A robot's door hangs on two arms a side. The lower one lifts; this upper one keeps the door from tipping. Two a robot, 300 a year.

With the door shut, its pivot on the frame is 419.5 mm behind the cabinet's front and 801.3 mm above the bench. Its pivot on the door is at 60 and 626 mm. It swings up by about 58 degrees. Both pivots are 8 mm screws in flanged plastic bushes, 10 mm outside and 10 mm long, pressed into the arm. The screws have 0.08 mm of play in them.

The arm's inner face runs 455.8 mm from the cabinet's centre plane. It passes between the roof's edge at 446 mm and the side cover's edge at 470 mm, which it crosses up to 350 mm from the frame's pivot, and must not rub.

Tipping loads it with about 20 N along its length. A hand may also push the door sideways with 30 N, shared by four arms. Ethanol may drip.

The pivots are 400 mm apart and the arm passes nothing that it must bend round, so it is a straight, flat bar with round ends. It is laser cut from 8 mm plate of 6061, then anodised.

Sideways stiffness sets the thickness. A quarter of the 30 N push, on the arm as a 400 mm cantilever, moves its end by 7.5 x 400³ / (3 x 69 000 x 1109) = 2.1 mm. At the cover's front edge, 350 mm out, it bends by 1.7 mm, and the play in the bush tilts it by another 0.08 / 10 x 350 = 2.8 mm. The gap leaves 6.2 mm on the outside and 9.8 mm on the inside, so the arm clears with these 4.5 mm. Plate of 4 mm would bend by about 14 mm there and rub.

The arm is 26 mm wide, which leaves 8 mm of metal around each bush. The 20 N along its length hardly counts on that section.

The two 10 mm bores are reamed after cutting, since a laser's edge is too rough and tapered for a pressed bush. With no other features, the same arm fits left and right.

CAD program (CadQuery, mm):

```python
"""Upper arm, lying flat. The origin is the middle of one bore, on the lower face; x runs to the other bore."""

import cadquery as cq

BUSH_SEAT = 10
PLATE = 8
ARM_L = 400
ARM_W = 26

result = (
    cq.Workplane("XY")
    .center(ARM_L / 2, 0)
    .slot2D(ARM_L + ARM_W, ARM_W)
    .extrude(PLATE)
    .pushPoints([(-ARM_L / 2, 0), (ARM_L / 2, 0)])
    .circle(BUSH_SEAT / 2)
    .cutThruAll()
)
```
